Two battery leads come up through a grommet in an equipment tray and run to a plug on a circuit board. A tug on them must not reach that plug. Design the anchor between the two; 60 a year.

The tray is 2 mm sheet with a 3.4 mm hole for an M3 × 6 screw from below. Take that hole and the tray's top as datum. The grommet's flange ends 12 mm ahead of the hole and the circuit board begins 5 mm behind it. Across the leads there is 15 mm.

The leads are 3.2 mm thick and lie side by side, 3.5 mm between centres. They run straight from grommet to board, centred over the hole, with their axes 10.1 mm above the tray. A standard nylon cable tie, 2.5 × 1 mm, holds them down; it can pull 80 N. The place is dry, inside a sealed hull.

The leads must rest at their own height, so the block's top is at 10.1 − 1.6 = 8.5 mm above the tray. At 8 mm wide it carries both leads, and its 14 mm length fits the 17 mm between grommet and board.

The tie passes through a tunnel 3.5 mm wide and 2 mm high, under a bridge 2.5 mm thick. Both legs of the tie pull at most 160 N on that bridge: 160 × 3.5/8 = 70 N mm over a section of 8 × 2.5 mm is 8.4 MPa, well within PA12.

The screw comes from below into an M3 brass insert at the other end of the block. Side by side, tunnel and insert keep 2.75 mm of plastic between them. The insert's hole is 5 mm deep for a 4 mm insert, so displaced plastic has somewhere to go.

The top edges across the leads are rounded by 1 mm to spare the insulation. Nylon powder printing makes the cross tunnel without a core, and the part insulates.

CAD program (build123d, mm):

```python
"""Tie block. The pack's leads are tied down on it, between the grommet and their plug.

The origin is the middle of its foot, on the tray's top and 3 mm ahead of the screw hole; +y points to the circuit board.
"""

import functools
from build123d import *

UP, DOWN = (Align.CENTER, Align.CENTER, Align.MIN), (Align.CENTER, Align.CENTER, Align.MAX)
INSERT_LENGTH = {3: 4}
TRAY_T = 2
TRAY_Z = 4
PACK_LEAD_D = 3.2
PACK_LEAD_RISE = 4.5
TIE_BLOCK = (8, 14)
TIE_BRIDGE = 2.5
TIE_TUNNEL = (3.5, 2)
BOARD = (66, 76, 1.6)
STANDOFF_H = 6
FLIP = Rot(180, 0, 0)
TRAY_TOP, BOARD_Z = TRAY_Z + TRAY_T, TRAY_Z + STANDOFF_H
TIE_BLOCK_H = BOARD_Z + BOARD[2] + PACK_LEAD_RISE - PACK_LEAD_D / 2 - TRAY_TOP
TIE_BLOCK_HOLE, TIE_BLOCK_TIE = Pos(0, (TIE_BLOCK[1] - TIE_BLOCK[0]) / 2) * FLIP, Pos(0, -TIE_BLOCK[1] / 4, TIE_BLOCK_H) * Rot(90, 0, 0)


@functools.cache
def insert_hole(d):
    with BuildPart() as hole:
        Cylinder((d + 1) / 2, INSERT_LENGTH[d] + 1, align=DOWN)
    return hole.part


with BuildPart() as block:
    Box(*TIE_BLOCK, TIE_BLOCK_H, align=UP)
    fillet(block.edges().filter_by(Axis.X).group_by(Axis.Z)[-1], 1)
    with Locations(TIE_BLOCK_TIE * Pos(0, -TIE_BRIDGE - TIE_TUNNEL[1] / 2)):
        Box(TIE_BLOCK[0], TIE_TUNNEL[1], TIE_TUNNEL[0], mode=Mode.SUBTRACT)
    with Locations(TIE_BLOCK_HOLE):
        add(insert_hole(3), mode=Mode.SUBTRACT)

result = block.part
```
